The swing arm of a vehicle lift grips its vertical pin with a fork. This is the fork's upper side. Datum: pin axis; x along the arm, in mm.
- Pin: 39.6 diameter. The fork's lower side is centred 141 below this piece's centre.
- Below the hub: a fixed bearing ring, 63 outside, on which this piece rests and turns.
- Arm: a 120 square post stands under this piece from x 78 to 198.
- Round the hub: a toothed lock sector, 20 high, with an inner radius of 55.
- The pin's flag lies on top and is kept by an M8 bolt at x 44.
- Load: 16.6 kN at the arm's tip, 1,558 from the pin.
- Greased, swung by hand.
- 1,600 needed each year.

The tip load tries to pull this plate off the pin: 16.6 kN × 1,558 / 141 = 183 kN along the arm. That settles the thickness. At 20 mm the pin bears with 183 kN / (39.6 × 20) = 231 MPa; at 15 mm it would be 308 MPa, too near the 355 MPa yield of S355.

So the piece is 20 mm S355 plate, laser cut. Its hub has a radius of 55 mm, which fits the lock sector and leaves 35 mm of steel on each side of the pin: 183 kN over 1,400 mm², or 131 MPa. From the hub the outline widens to 130 mm at the post, 5 mm more than the post on each side, as a land for the weld.

The 40 mm bore is reamed after welding, so that it lines up with the fork's lower side. The M8 hole is tapped straight into the plate. The bores are masked when the arm is painted.

The part in CadQuery (millimetres):

```python
"""Top plate."""

import cadquery as cq

PIN_D = 40
TOP_PLATE_T = 20
POST = 120
ARM_ROOT = 78
FLAG_BOLT = 44
HUB_R = 55

half, end = POST / 2 + 5, ARM_ROOT + POST

hub = cq.Workplane("XY").circle(HUB_R).extrude(TOP_PLATE_T / 2, both=True)
arm = (
    cq.Workplane("XY")
    .polyline([(0, -35), (ARM_ROOT, -half), (end, -half), (end, half), (ARM_ROOT, half), (0, 35)])
    .close()
    .extrude(TOP_PLATE_T / 2, both=True)
)

result = (
    hub.union(arm)
    .faces(">Z")
    .workplane(origin=(0, 0, 0))
    .pushPoints([(0, 0)])
    .hole(PIN_D)
    .pushPoints([(FLAG_BOLT, 0)])
    .hole(8)
)
```
